Locks a busbar adapter down on its top bar. Sizes are from the pivot's centre.

- Bar: front face 5.45 in front, top edge 11 below. Width 12, 15, 20, 25 or 30, so the lower edge lies 23, 26, 31, 36 or 41 below. Thickness 5 or 10.
- It must find the bar's lower edge by itself, allow less than 1 mm of lift, and not be forced off by lifting.
- Pivot pin: 6 mm round with flats 3.6 apart. It turns with the latch and links it to a second one.
- Drive: a slide above the pivot, moving 5.4 rearwards in a line about 14.5 up, frees the latch. A spring returns it.
- Housing slot: 4.0 wide, with its lower end 49 below the pivot. A cover stands 20.2 in front of the pivot. A housing wall starts 10.3 above it, with its rear face 5.6 in front.
- Electrical cabinet, self-extinguishing.
- 100,000 a year, two per adapter.

Five bar widths call for five steps on one nose. A wider bar holds the nose further forward, and the step that matches its lower edge slips under it.

Each step is set on a circle about the pivot, 0.7 mm beyond the bar's edge. When the adapter is lifted, the bar's force therefore runs in line with the pivot and cannot turn the latch away.

The drive sets the swing: 5.4 mm on an arm of 14.7 mm gives 21°. That carries the deepest step's tip from 8.1 mm behind the pivot to 7.2 mm in front, 1.8 mm clear of the bar. The toe then meets the cover; at rest a shoulder meets the housing.

The latch is moulded in PA6-GF30 V0, parted in its middle plane. It is 3.4 mm thick in the 4 mm slot, with pockets in both sides of the broad nose to even the wall. A round 4 mm knob runs in the slide. The keyed hole is 0.06 mm tight on the pin, so both latches move together.

The part in build123d (millimetres):

```python
"""Latch. One step for each bar width. Each lies on a circle about the pivot, so that the bar cannot cam it out.
A second latch on the left keeps the adapter square on the bar.
The pivot's centre is at y = 39.6, z = 177; y runs rearwards and z up."""

from math import cos, hypot, radians, sin, sqrt
from build123d import *

WALL = 2
DRAFT = 0.5
PLAY = 0.2
SHOULDER = 17.4
BACK = 34
CHANNEL_Y = SHOULDER + WALL
BAR_TOP = 166
BAR_FACE = BACK + 0.15
BAR_WIDTHS = (12, 15, 20, 25, 30)
PIVOT_Y = 39.6
PIVOT_Z = 177
STEP_TIPS = (37, 39.1, 41.4, 44.2, 47.7)
STEP_DEPTH = 2
NOSE = (48.5, 130)
LATCH_POCKET = ((37, 146), (33.5, 146), (37, 131), (46.5, 131.3))
LATCH_T = 3.4
SHANK_Y = 29.5
SWING = 21
PIN_D = 6
KEY_W = 3.6
KEY_GRIP = 0.06
HUB_D = 9.6
ARM = 14.7
KNOB_D = 4
STEP_PLAY = 0.7
TUNNEL_FLOOR = 187.3
KNOB_Y, KNOB_Z = PIVOT_Y - ARM * sin(radians(SWING / 2)), PIVOT_Z + ARM * cos(radians(SWING / 2))
SIDES = (-1, 1)


def poly(*corners, radius=0):
    area = sum(a[0] * b[1] - a[1] * b[0] for a, b in zip(corners, corners[1:] + corners[:1]))
    with BuildSketch() as outline:
        Polygon(*(corners if area > 0 else corners[::-1]), align=None)
        if radius:
            fillet(outline.vertices(), radius)
    return outline.sketch


def rect(u0, u1, v0, v1, radius=0):
    return poly((u0, v0), (u1, v0), (u1, v1), (u0, v1), radius=radius)


def centred(u, v, wide, high):
    return rect(u - wide / 2, u + wide / 2, v - high / 2, v + high / 2)


def discs(d, *places):
    with BuildSketch() as outline:
        with Locations(*places):
            Circle(d / 2)
    return outline.sketch


def pad(axis, start, end, *sketches, taper=DRAFT, mode=Mode.ADD):
    """Extrudes sketches along x (drawn in y, z), y (in x, z) or z (in x, y). They narrow by the draft from start to end."""
    plane = {"x": Plane.YZ.offset(start), "y": Plane.XZ.offset(-start), "z": Plane.XY.offset(start)}[axis]
    solids = [extrude(sketch, abs(end - start), taper=taper, mode=Mode.PRIVATE) for sketch in sketches]
    add([plane * (solid.mirror(Plane.XY) if (end < start) != (axis == "y") else solid) for solid in solids], mode=mode)


def cut(axis, start, end, *sketches, taper=DRAFT):
    pad(axis, start, end, *sketches, taper=taper, mode=Mode.SUBTRACT)


def key(d, wide):
    """The latch pin's section: round, with two flats."""
    return discs(d, (0, 0)) & centred(0, 0, wide, 2 * d)


steps = []
for width, tip in zip(BAR_WIDTHS, STEP_TIPS):
    radius = hypot(PIVOT_Y - BAR_FACE, PIVOT_Z - BAR_TOP + width) + STEP_PLAY
    steps += [(y, PIVOT_Z - sqrt(radius**2 - (y - PIVOT_Y) ** 2)) for y in (tip - STEP_DEPTH, tip)]
# The toe meets the cover at full swing, and the shoulder meets the base at rest
toe = Vector(CHANNEL_Y - PIVOT_Y, NOSE[1] + 3 - PIVOT_Z).rotate(Axis.Z, SWING) + Vector(PIVOT_Y, PIVOT_Z)
shoulder, neck = TUNNEL_FLOOR + 1.2, KNOB_D / 3
with BuildPart() as latch:
    with BuildSketch() as profile:
        add(poly((KNOB_Y - neck, KNOB_Z), (KNOB_Y - neck, shoulder), (BACK, shoulder), (BACK, PIVOT_Z), (SHANK_Y, BAR_TOP + 3), (SHANK_Y, BAR_TOP - BAR_WIDTHS[0]),
                 (toe.X, toe.Y), NOSE, *steps[::-1], (BAR_FACE - PLAY, BAR_TOP + 1), (PIVOT_Y, PIVOT_Z - HUB_D / 3), (PIVOT_Y + HUB_D / 3, PIVOT_Z + HUB_D / 3),
                 (KNOB_Y + neck, shoulder), (KNOB_Y + neck, KNOB_Z)))
        with Locations((KNOB_Y, KNOB_Z)):
            Circle(KNOB_D / 2)
        with Locations((PIVOT_Y, PIVOT_Z)):
            Circle(HUB_D / 2)
        add(key(PIN_D - KEY_GRIP, KEY_W - KEY_GRIP).moved(Pos(PIVOT_Y, PIVOT_Z)), mode=Mode.SUBTRACT)
    pad("x", -LATCH_T / 2, LATCH_T / 2, profile.sketch, taper=0)
    for s in SIDES:
        cut("x", s * LATCH_T / 2, s * LATCH_T / 4, poly(*LATCH_POCKET), taper=0)

result = latch.part
```
